- Job: closes the inner end of a wheel arch in a small indoor cart, so that dirt from the wheel stays out of the electronics.
- Datum: the arch's axis, which runs across the cart.
- The arch is 1.5 mm steel sheet, 76 mm inside radius. The wall meets its inner edge.
- The wall stands on a steel floor plate whose top is 11 mm above the axis. The plate is cut away within 54 mm to each side of the axis.
- A round brake, 100 mm in diameter, passes through the wall. Its centre is 10 mm below the axis at rest and moves 11 mm up and down.
- A 140 mm wheel turns just outside, on the brake's centre.
- No load beyond dust and splashes. Arch and plate are welded.
- 600 a year.

With no load to carry, the wall only has to weld to its neighbours. I cut it from the arch's own gauge, 1.5 mm DC01, by laser, with no folds.

It is the upper part of a flat ring. The outer radius is 77.5 mm, flush with the outside of the arch, so the weld runs along one clean edge. The lower edge is straight, 11 mm above the axis, and leaves a foot about 23 mm wide on the plate at each side.

The opening has a 54 mm radius. At the top of its travel the brake's centre is about 1 mm above the axis, so its 50 mm radius still clears the edge by nearly 3 mm. At rest the steel's edge is 14 mm above the brake, but the wheel stands in front of the gap.

At the bottom of the travel it doesn't: the wheel's top is then only 49 mm above the axis, and the bare opening would leave a slit up to 5 mm high above it. Steel can't close this slit, since the brake itself rises to 51 mm. So a lip of soft EPDM sponge, cut from 3 mm sheet, is glued to the wall's inner face after painting. It is an arc from 47 to 62 mm radius, cut off straight 30 mm above the axis, past the ends of the slit. The outer 8 mm of its width is glued. The rest hangs 7 mm into the opening, to 47 mm above the axis, which is 2 mm below the wheel's top. It clears the brake by nearly 4 mm at rest, and is squeezed from 7 mm to 3 mm in the last 4 mm of the brake's rise. The lip is a piece of its own, so the program builds only the steel.

I chose sponge because thin rubber fingers would have to bend aside, into the cable socket on top of the brake or toward the screw heads on the turning wheel. The socket begins 3.5 mm inside the wall, so the sponge passes it by 0.5 mm; a light touch there does no harm.

The part in build123d (millimetres):

```python
"""Housing wall. Shuts the arch off from the electrics; the wheel and a sponge lip cover its gap round the brake."""

from build123d import *

SKIN = 1.5
HEAVY = 6
ARCH_R = 76
BASE_Z = 85
BASE_TOP = BASE_Z + HEAVY
HOUSING_GAP_R = 54  # the sponge lip, a separate piece, is glued on along the top
HOUSING_AXIS_Z = 80

with BuildPart() as wall:
    with BuildSketch(Plane.XZ):
        Circle(ARCH_R + SKIN)
        Circle(HOUSING_GAP_R, mode=Mode.SUBTRACT)
        with Locations((0, BASE_TOP - HOUSING_AXIS_Z)):
            Rectangle(4 * ARCH_R, 4 * ARCH_R, align=(Align.CENTER, Align.MAX), mode=Mode.SUBTRACT)
    extrude(amount=-SKIN)

result = wall.part
```
